Each leg of a machine's welded frames is a square steel tube, 40 x 40 mm with a 2.5 mm wall and 6 mm outer corners, and this piece closes its upper end and holds down the plate that lies on top. An M8 screw comes down on the leg's axis and reaches 13.5 mm below the plate's underside; the frame's rails end flush with the leg's top, and a 6 mm cable has to pass between them and the plate. Each leg carries up to 250 N with slight shaking, indoors, and 144 pieces are needed a year.

The piece has to be a lid, a nut and a spacer at once, so I make it one thick block of S235, which welds readily to the tube. It is laser-cut from 15 mm plate, then drilled and tapped.

The thickness does two jobs. The screw gets 13.5 mm of thread, 1.7 times its diameter, and the plate stands 15 mm above the rails, so the 6 mm cable passes freely.

The outline is 38 mm square. That covers the tube's 35 mm bore by 1.5 mm on each side and leaves a 1 mm ledge along each side for the weld. Corners of 4 mm keep the block inside the tube's own rounded corners. The M8 thread goes right through, so there is no blind hole to bottom in.

CAD program (FreeCAD, mm):

```python
"""Top block."""

import FreeCAD as App
import Part
from FreeCAD import Vector

END_BLOCK = 38
END_BLOCK_T = 15
m = 8

block = Part.makeBox(END_BLOCK, END_BLOCK, END_BLOCK_T, Vector(-END_BLOCK / 2, -END_BLOCK / 2, 0))
corners = [e for e in block.Edges if abs(e.CenterOfMass.z - END_BLOCK_T / 2) < 1e-6]
block = block.makeFillet(4, corners)

thread = Part.makeCylinder(m / 2, END_BLOCK_T + 2, Vector(0, 0, -1))

result = block.cut(thread)
Part.show(result)
```
